At each end of a slotted cylinder barrel a steel clamp holds down a 16 mm wide dust band, and it needs a cover that fingers can fit and pull off without tools. The clamp is 13 mm long, 17.6 mm wide and 2.5 mm high, centred 8.5 mm from the barrel's end; it sits on a 16.4 mm wide land, and beside the land run two grooves, 2.35 mm wide at the mouth, 2.5 mm deep and undercut by 1.4 mm on their outer walls. These widths run to sharp corners; the grooves' outer lips are rounded to a 0.4 mm radius, which leaves the mouth 2.6 mm wide at its narrowest. The moving carrier leaves 22 mm of barrel free at the end, temperatures run from -10 to +80 °C, and 10,000 covers are used a year.

Snapping on and off by hand calls for a springy plastic, so the cover is moulded in acetal with 1 mm walls. It is 16.5 mm long and 21.2 mm wide, which puts its side walls into the two grooves and stays within the 22 mm.

On each side a barb 6 mm long and 0.75 mm high hooks under the groove's lip. Its upper face is a ramp, so a pull draws it out again. The end walls are cut away over the land, leaving the band free.

The roof stands 6.5 mm above the barrel's top, about 3 mm clear of the clamp, and has bevelled sides. The mould parts at the barbs' tips, so they need no slide.

The model, in build123d:

```python
"""Clamp cover. Stands in the barrel's gutters, and a barb on each side hooks under their lips; its end walls straddle the clamp.

X runs along the barrel from the clamp's middle, and Z up from the bore's axis; the barrel's top is at z = 23.5."""

from math import radians, tan
from build123d import *

CAP_GRID = 36
FINE_DRAFT = 0.6
SHUT_OFF = 3
LOBE_R = 5.5
BARREL_TOP = CAP_GRID / 2 + LOBE_R
LAND_W = 16.4
GUTTER_FLOOR = 21
HOOD_L, HOOD_W, HOOD_TOP, HOOD_BEVEL = 16.5, 21.2, 30, 2.5
HOOD_WALL, HOOD_BARB, HOOD_BARB_L, HOOD_BARB_Z = 1, 0.75, 6, GUTTER_FLOOR + 0.7


def slope(angle):
    return tan(radians(angle))


def mirrored(points, x=1, y=1):
    """A symmetric outline from its one half."""
    return [*points, *[(x * a, y * b) for a, b in reversed(points)]]


def hood_room():
    """The room for the clamp, and the way for the band and its land under both end walls."""
    with BuildPart() as p:
        with BuildSketch(Plane.XY.offset(GUTTER_FLOOR)):
            RectangleRounded(HOOD_L - 2 * HOOD_WALL, HOOD_W - 2 * HOOD_WALL, 0.5)
        extrude(amount=HOOD_TOP - HOOD_WALL - GUTTER_FLOOR, taper=FINE_DRAFT)
        with BuildSketch(Plane.YZ):
            add(hood_gable(HOOD_WALL))
        extrude(amount=HOOD_L, both=True, mode=Mode.INTERSECT)
        with BuildSketch(Plane.XY.offset(GUTTER_FLOOR)):
            Rectangle(HOOD_L + 4, LAND_W + 1.2)
        extrude(amount=BARREL_TOP + 0.5 - GUTTER_FLOOR, taper=SHUT_OFF)
    return p.part


def hood_gable(inset):
    """The roof with its two bevels."""
    top, eave = HOOD_TOP - inset, HOOD_W / 2 - HOOD_BEVEL - inset * slope(22.5)
    with BuildSketch() as s:
        Polygon(*mirrored([(eave + top, 0), (eave, top)], x=-1), align=None)
    return s.sketch


side, tip = HOOD_W / 2, HOOD_W / 2 + HOOD_BARB
with BuildPart() as p:
    with BuildSketch(Plane.XY.offset(HOOD_BARB_Z)) as plan:
        RectangleRounded(HOOD_L, HOOD_W, 0.8)
    extrude(amount=HOOD_TOP - HOOD_BARB_Z, taper=FINE_DRAFT)
    chamfer(p.faces().sort_by(Axis.Z)[-1].edges(), 0.5)
    extrude(plan.sketch, GUTTER_FLOOR - HOOD_BARB_Z, taper=FINE_DRAFT)
    with BuildSketch(Plane.YZ):
        add(hood_gable(0))
    extrude(amount=HOOD_L, both=True, mode=Mode.INTERSECT)
    with BuildSketch(Plane.YZ):
        Polygon(*mirrored([(side + 0.1, GUTTER_FLOOR), (tip, HOOD_BARB_Z), (side - 0.1, BARREL_TOP - 0.3)], x=-1), align=None)
    extrude(amount=HOOD_BARB_L / 2, both=True)
    add(hood_room(), mode=Mode.SUBTRACT)

result = p.part
```
